Closes a hollow plastic leg of a rescue buoy and joins motor, jet housing and electronics to it. Datum: the leg's flat end face, on its axis.

- Leg: six M5 inserts on a 108 circle, placed to within 1.6%. The joint must be watertight and dry inside.
- Battery tube: bore 78 mm, starts at the face. The battery in it makes 49 W. At 0.25 W/K, and at most 32 K over the water, the tube brings up to 8 W of that, which must reach the water; the rest warms the battery.
- Motor: flange 73.9 mm outside, its face 4 mm aft, with four M4 threads at (±16.5, ±9.5). An 8 mm cable leaves 17.5 mm off the axis. An O-ring in the flange's face, 56 mm in bore, seals round the cable and the threads.
- Jet housing: collar bore 136.1 mm, stop 16 mm aft, six radial M4 screws 11 mm aft.
- Speed controller on the dry side: two M3 screws 60 mm apart, 9 mm off the axis.
- Thrust 254 N forward from the motor, 150 N aft from the housing, torque 1.9 N m.
- Sea water on the aft side. 1,600 a year.

Heat must cross from a dry tube to sea water and every seat is round, so this is turned in 6061 and anodised.

A 6 mm web closes the leg. A 77.5 mm pilot stands 6 mm into the battery tube, 0.25 mm clear all round for heat paste, and leaves the middle 10 mm thick over the motor's recess. A groove 3.7 mm deep squeezes a 5 mm O-ring cord by 26%. It lies inside the M5 screws, so their holes can't leak into the leg. Those holes are 6.8 mm, and their 0.9 mm of play covers 1.6% of scatter on a 54 mm radius.

A 2 mm recess centres the motor, and its screws go in from the dry side. The aft rim, 136 mm outside and 122 inside, gives the housing's radial screws 7 mm of thread. An M4 hole takes a sacrificial anode. This hole must be plugged while the mount is anodised: the coating insulates, and the anode protects only through a bare thread.

The part in build123d (millimetres):

```python
"""Motor mount. Closes the leg and carries motor, controller and housing; z = 0 is the web's wet face."""

import math
from build123d import *

LEG_END_X = 230  # face that carries the drive; one polished plate of the mould forms it, so it seals as moulded, with no parting line
MOUNT_PCD, MOUNT_SCREWS = 108, 6
COLLAR_SCREWS, COLLAR_SCREW_X = 6, 219
COLLAR_SEAT_R = 71
COLLAR_SLEEVE = (4.2, 6, 3)
MOUNT_L, MOUNT_WEB, MOUNT_CUP_D = 16, 6, 122
MOUNT_HOLE_D = 6.8
MOUNT_D = 2 * (COLLAR_SEAT_R - COLLAR_SLEEVE[2])
LEG_RING, LEG_GROOVE_DEPTH, LEG_GROOVE_W = (84, 5), 3.7, 6.6  # O-ring against the leg's end: bore, cord; its groove to ISO 3601
PILOT_D, PILOT_L = 77.5, 6  # enters the battery tube in heat paste
ANODE_AT = (0, -51.5)
CAP_SINK = 2
MOTOR_SCREWS = [(x, y) for x in (-16.5, 16.5) for y in (-9.5, 9.5)]
COUNTERBORE_D, COUNTERBORE_DEPTH = 8, 4.5
LEAD_Y = 17.5
ESC_Y = -9
ESC_HOLES = 60
ESC_HOLE_DEPTH = 7.5
MOUNT_X = LEG_END_X - MOUNT_WEB  # the web's wet face
FLANGE_D = 74
BREAK = 0.5  # lead-in chamfers
CLEAR = {3: 3.4, 4: 4.5}  # ISO 273 medium
HANGING = (Align.CENTER, Align.CENTER, Align.MAX)


def half_section(*points, rounded=(), radius=0):
    """The sketch of a round piece, from radii and heights; the corners listed as rounded get that radius."""
    with BuildSketch(Plane.XZ) as section:
        with BuildLine():
            Polyline(*points, close=True)
        make_face()
        for corner in rounded:
            fillet(section.vertices().sort_by_distance(corner)[0], radius)
    return section.sketch


def tapped(d, pitch, depth):
    """The room of a blind tapped hole under z = 0, drilled to that depth."""
    core, thread = (d - pitch) / 2, depth - 2 * pitch
    with BuildPart() as hole:
        revolve(half_section((0, 0), (d / 2, 0), (d / 2, -thread), (core, -thread), (core, -depth), (0, -depth - core * math.tan(math.radians(20)))), Axis.Z)
    return hole.part


def collar_places():
    """The collar screws' seats, with z pointing out."""
    return [Rot(Z=90 + 360 * k / COLLAR_SCREWS) * Pos(COLLAR_SEAT_R, 0, COLLAR_SCREW_X) * Rot(Y=90) for k in range(COLLAR_SCREWS)]


r, cup, pilot, rim, top = MOUNT_D / 2, MOUNT_CUP_D / 2, PILOT_D / 2, MOUNT_WEB - MOUNT_L, MOUNT_WEB + PILOT_L
recess, blind = FLANGE_D / 2, tapped(3, 0.5, ESC_HOLE_DEPTH)
with BuildPart() as mount:
    revolve(half_section((0, CAP_SINK), (recess, CAP_SINK), (recess, BREAK), (recess + BREAK, 0), (cup, 0), (cup, rim + BREAK), (cup + BREAK, rim), (r - BREAK, rim), (r, rim + BREAK),
                         (r, MOUNT_WEB), (pilot, MOUNT_WEB), (pilot, top - 1), (pilot - 1, top), (0, top)), Axis.Z)
    with BuildSketch(Plane.XY.offset(MOUNT_WEB)):
        Circle((sum(LEG_RING) + LEG_GROOVE_W) / 2)
        Circle((sum(LEG_RING) - LEG_GROOVE_W) / 2, mode=Mode.SUBTRACT)
    extrude(amount=-LEG_GROOVE_DEPTH, mode=Mode.SUBTRACT)
    with Locations((0, 0, top)):
        with PolarLocations(MOUNT_PCD / 2, MOUNT_SCREWS):
            Hole(MOUNT_HOLE_D / 2)
        with Locations(*MOTOR_SCREWS):
            CounterBoreHole(CLEAR[4] / 2, COUNTERBORE_D / 2, COUNTERBORE_DEPTH)
        with Locations((0, LEAD_Y)):
            Hole(16 / 2)  # M16 x 1.5
        with Locations(ANODE_AT):
            Hole(4 / 2)  # M4
        with Locations((0, ESC_Y)), GridLocations(ESC_HOLES, 0, 2, 1):
            add(blind, mode=Mode.SUBTRACT)
    with Locations(*[Pos(Z=-MOUNT_X) * place for place in collar_places()]):
        Cylinder(4 / 2, COLLAR_SEAT_R - cup + 1, align=HANGING, mode=Mode.SUBTRACT)  # M4

result = mount.part
```
